Water enters a small foot valve through this strainer tube, which keeps out anything over 1.5 mm. With half its openings blocked it must still pass as much as a 12 mm bore, 113 mm². From its upper end at 0 mm, the first 5 mm are held in a moulded plastic collar, 18.4 mm inside and 25.6 mm across flats, and the mould's core has to pass through the tube. At the lower end a steel cup of 22.8 mm bore is pushed over the last 2 mm and spot welded. The tube may be up to 35 mm long. It takes a 100 N pull by hand and stays in sandy fresh water for months. We need 200,000 a year.

Stainless 304 strip, 0.3 mm thick, stands the water and welds well. It is perforated and blanked flat, wrapped on a multi-slide and seam welded on a 2 mm lap. No openings are punched in the last 1.3 mm of the lap, so the welder has plain metal in both layers.

The openings are staggered diamonds, 2.2 x 1.7 mm with rounded corners, which pass 1.35 mm at most. The strands between them are 0.5 mm wide, more than the sheet's thickness, so the punches leave them whole. At 27 mm long the tube has 12 rows wholly in the clear: 342 openings × 1.78 mm² = 609 mm², so half blocked it still passes about 300 mm².

The same pattern runs on into the collar, where plastic fills the openings and locks the tube. The tube is 22.6 mm across and 22.9 over the lap, a snug push into the cup. The last 1.6 mm stay plain for its welds.

The model, in FreeCAD:

```python
"""Mesh tube; z = 0 is its upper end, held in the collar, and Z runs down toward the cup."""

import FreeCAD as App
import Part
from FreeCAD import Vector
from math import cos, degrees, pi, radians, sin

BODY_L = 33
ADAPTER_L = 9.8
LENGTH = 66
MESH_D, MESH_T, LAP = 22.6, 0.3, 2  # the last quarter of the roll stands one thickness out and laps the start
COLUMN_PITCH, ROWS, FIRST_ROW, ROW_PITCH = 1.18, 16, 2, 1.5
COLUMNS = range(-43, 15)  # counted from the start of the last quarter
DIAMOND_L, DIAMOND_W, DIAMOND_R = 2.2, 1.7, 0.3
EMBEDDED_L = 5  # the adapter is moulded round this much of the mesh and through its openings
CAP_T = 0.4
CAP_R = 0.8
MESH_Z = BODY_L + ADAPTER_L - EMBEDDED_L
MESH_L = LENGTH - CAP_T - CAP_R - MESH_Z  # snug in the cap, up to its corner
MESH_R = (MESH_D - MESH_T) / 2
LAP_ANGLE = degrees(LAP / 2 / MESH_R)  # to each side of the seam
FIRST_ARC = 1.5 * pi * MESH_R + LAP / 2
OPENINGS = [(FIRST_ARC + MESH_T / 2 + column * COLUMN_PITCH, FIRST_ROW + row * ROW_PITCH)
            for column in COLUMNS if column for row in range(column % 2, ROWS, 2)]


def roll(r, seam):
    """A solid roll of three quarters and a last quarter that stands one thickness out."""
    x, y = r * cos(radians(seam)), r * sin(radians(seam))
    middle = r * cos(radians(45))
    start, end = Vector(x - MESH_T / 2, y, 0), Vector(x + MESH_T / 2, y, 0)
    step_start, step_end = Vector(-MESH_T / 2, -r, 0), Vector(MESH_T / 2, -r, 0)
    outline = Part.Wire([
        Part.Arc(start, Vector(-r - MESH_T / 2, 0, 0), step_start).toShape(),
        Part.LineSegment(step_start, step_end).toShape(),
        Part.Arc(step_end, Vector(middle + MESH_T / 2, -middle, 0), end).toShape(),
        Part.LineSegment(end, start).toShape(),
    ])
    return Part.Face(outline).extrude(Vector(0, 0, MESH_L))


def rolled_sheet():
    """The mesh tube without its openings; the welded lap lies on +X."""
    return roll(MESH_D / 2, LAP_ANGLE).cut(roll(MESH_D / 2 - MESH_T, -LAP_ANGLE))


def round_the_mesh(way, z):
    """The place that lies so far round the mesh from its inner edge, at height z; X points outward."""
    straight = min(max(way - FIRST_ARC, 0), MESH_T)
    angle = degrees((way - straight) / MESH_R) - LAP_ANGLE
    return App.Placement(Vector(straight - MESH_T / 2, 0, z), App.Rotation(Vector(0, 0, 1), angle))


inner_x = MESH_R - 0.65 * MESH_T
diamond = Part.makePolygon([
    Vector(inner_x, DIAMOND_W / 2, 0),
    Vector(inner_x, 0, DIAMOND_L / 2),
    Vector(inner_x, -DIAMOND_W / 2, 0),
    Vector(inner_x, 0, -DIAMOND_L / 2),
    Vector(inner_x, DIAMOND_W / 2, 0),
])
opening = Part.Face(diamond).extrude(Vector(1.3 * MESH_T, 0, 0))  # through one layer
opening = opening.makeFillet(DIAMOND_R, [edge for edge in opening.Edges if edge.BoundBox.XLength > MESH_T])

openings = []
for way, z in OPENINGS:
    placed = opening.copy()
    placed.Placement = round_the_mesh(way, z)
    openings.append(placed)

result = rolled_sheet().cut(openings)
Part.show(result)
```
